This is the work table of a desktop router, which slides front to back under the cutter. Take the middle of its underside as datum, x along the travel and y across.

Four bearing blocks bolt on from below with M5 screws at x = ±40, y = ±53 and ±85 mm. Their flanges reach out to y = ±90. A drive block bolts on at x = 0, y = ±16. All these screws go into M5 hammer nuts for slot 6, which are 10 × 5.8 mm and 3.1 mm thick below the slot's lips, with a 1 mm bevel at the bottom. The bit sweeps 160 mm in y and 100 mm in x, and its lowest reach is 20 mm above the underside.

Fixed stops stand 206 mm apart in x, and the table must travel 100 mm between them. In y there is 220 mm between the uprights.

Users clamp up to 1 kg of stock anywhere on top. A stalled plunge presses down with 150 N; the guide rods lie at y = ±69. 5,000 a year.

Clamping anywhere on top and bolting from below both ask for slots, so one extrusion in 6063-T6 does both jobs. It is sawn to 180 mm and anodised, with no drilling.

The section is 100 × 20 mm: five 20 mm cells with a slot above and below each. The slots run across the travel at x = 0, ±20 and ±40, which puts three of them over the block screws. A depth of 100 mm matches the bit's sweep and leaves 106 mm of travel. The length of 180 mm covers the block flanges and leaves 10 mm beyond the sweep at each end for clamps. At 20 mm thick, the top lies just at the bit's lowest reach.

Four cavities between the cells save metal. Counting only the slot lips, I is about 17,700 mm⁴. The stalled plunge then gives 150 × 138/4 = 5,175 N·mm and about 3 MPa, so strength is no concern.

The part in build123d (millimetres):

```python
"""Table.

The origin is the middle of one sawn end: x runs along the travel, y through the thickness, and z across the travel (the brief's y plus 90).
"""

import math
from build123d import *

PROFILE = 20  # 20 x 20 profile, slot 6
PROFILE_CORNER = 1.5
PROFILE_FILLET = 0.5
SLOT_OPEN, SLOT_WIDE, SLOT_LIP, SLOT_DEEP = 6.2, 11, 1.5, 6.1  # the hammer nuts have 0.3 of play between lips and flanks
PROFILE_WEB = 1.5
PORT_D = 5
TABLE_L, TABLE_SLOTS = 180, 5
HALF = PROFILE / 2
BOTH = (-1, 1)


def profile_section(cells):
    """A row of 20 mm cells with a T-slot in each outer face and a cavity between neighbours."""
    core = HALF - SLOT_DEEP
    web = PROFILE_WEB / math.sqrt(2)
    slot = [(SLOT_OPEN / 2, HALF + 1), (SLOT_OPEN / 2, HALF - SLOT_LIP), (SLOT_WIDE / 2, HALF - SLOT_LIP), (SLOT_WIDE / 2, SLOT_WIDE / 2 + web), (core - web, core)]
    slot = [(-u, v) for u, v in slot] + slot[::-1]
    neck = HALF - SLOT_WIDE / 2 - PROFILE_WEB
    cavity = [(HALF - core, core - web), (neck, HALF - neck - web), (neck, HALF - SLOT_LIP)]
    cavity += [(-u, v) for u, v in cavity[::-1]]
    cavity += [(-u, -v) for u, v in cavity]
    end = (cells - 1) * HALF
    with BuildSketch() as section:
        RectangleRounded(cells * PROFILE, PROFILE, PROFILE_CORNER)
        with GridLocations(PROFILE, 0, cells, 1):
            Polygon(*slot, align=None, mode=Mode.SUBTRACT)
            Polygon(*slot, align=None, rotation=180, mode=Mode.SUBTRACT)
        for side in BOTH:
            with Locations((side * end, 0)):
                Polygon(*slot, align=None, rotation=-90 * side, mode=Mode.SUBTRACT)
        if cells > 1:
            with GridLocations(PROFILE, 0, cells - 1, 1):
                Polygon(*cavity, align=None, mode=Mode.SUBTRACT)
        fillet([v for v in section.vertices() if abs(v.X) < end + HALF - 2 or abs(v.Y) < HALF - 2], PROFILE_FILLET)
        with GridLocations(PROFILE, 0, cells, 1):
            Circle(PORT_D / 2, mode=Mode.SUBTRACT)
    return section.sketch


cells = TABLE_SLOTS
length = TABLE_L

section = profile_section(cells)
with BuildPart() as bar:
    extrude(section, amount=length)

result = bar.part
```
